- Holds one corner of a cable trough under its lid; four supports share about 20 kg.
- Datum: the lid's underside, down positive. The lid is 6 thick and has an 11 hole on the hanger's axis, for an M10 screw from above.
- The trough's floor, 6 thick, has its top 123 down. Its notch is 30.4 wide and open to one side.
- On 14 of every 30, a cable clip with an M6 screw goes on the open side, 103 down. An 18 harness hangs from it and flexes as the vehicle lifts.
- It must come off the lid again for service of the chains.
- Splashed from the wheels.
- 300 a year.

Strength hardly matters at 5 kg a corner. What the hanger needs is flat faces: one for the lid, one for the clip, and sides to weld into the notch. Bright-drawn square bar of 30 has the sides as bought and enters the 30.4 notch, which hot-rolled bar may not; a square saw cut makes the face for the lid. So the piece is a sawn length of S235 with two threads.

At 137 long it passes through the floor and stands 8 out below, which leaves an edge for a weld on the underside.

The M10 thread in the top is 22 deep. That takes a 25 screw through the 6 lid, and keeps the trough removable. The clip's M6 thread is 14 deep in the side, well below the end of the upper hole. Both are blind, so no water runs through. The bar is zinc-plated with the trough after welding.

The model, in CadQuery:

```python
"""Trough hanger. z = 0 at the lid's underside and z points up, so what hangs below is negative; the clip goes on the -y face."""

import cadquery as cq

YOKE_Z = 525
YOKE_T = 49
RING_Z = YOKE_Z + YOKE_T
RING_H = 80
HANGER_W = 30
HANGER_L = 137
LOOP_CLIP_Z = 600
CARRIAGE_Z = RING_Z + RING_H
CARRIAGE_T = 49
PITCH = {3: 0.5, 4: 0.7, 5: 0.8, 6: 1, 8: 1.25, 10: 1.5, 12: 1.75, 16: 2, 20: 2.5}


def tapped(body, plane, point, d, depth):
    """A blind thread at a point of the plane, with the tap drill's hole three pitches deeper."""
    pitch = PITCH[d]
    body = body.copyWorkplane(plane).pushPoints([point]).hole(d, depth)
    return body.copyWorkplane(plane).pushPoints([point]).hole(round(d - pitch, 1), depth + 3 * pitch)


TROUGH_LID_Z = CARRIAGE_Z + CARRIAGE_T
length = HANGER_L

bar = cq.Workplane("XY", origin=(0, 0, -length)).box(HANGER_W, HANGER_W, length, centered=(True, True, False))
bar = tapped(bar, cq.Workplane("XY"), (0, 0), 10, 22)
bar = tapped(bar, cq.Workplane("XZ", origin=(0, -HANGER_W / 2, 0)), (0, LOOP_CLIP_Z - TROUGH_LID_Z), 6, 14)

result = bar
```
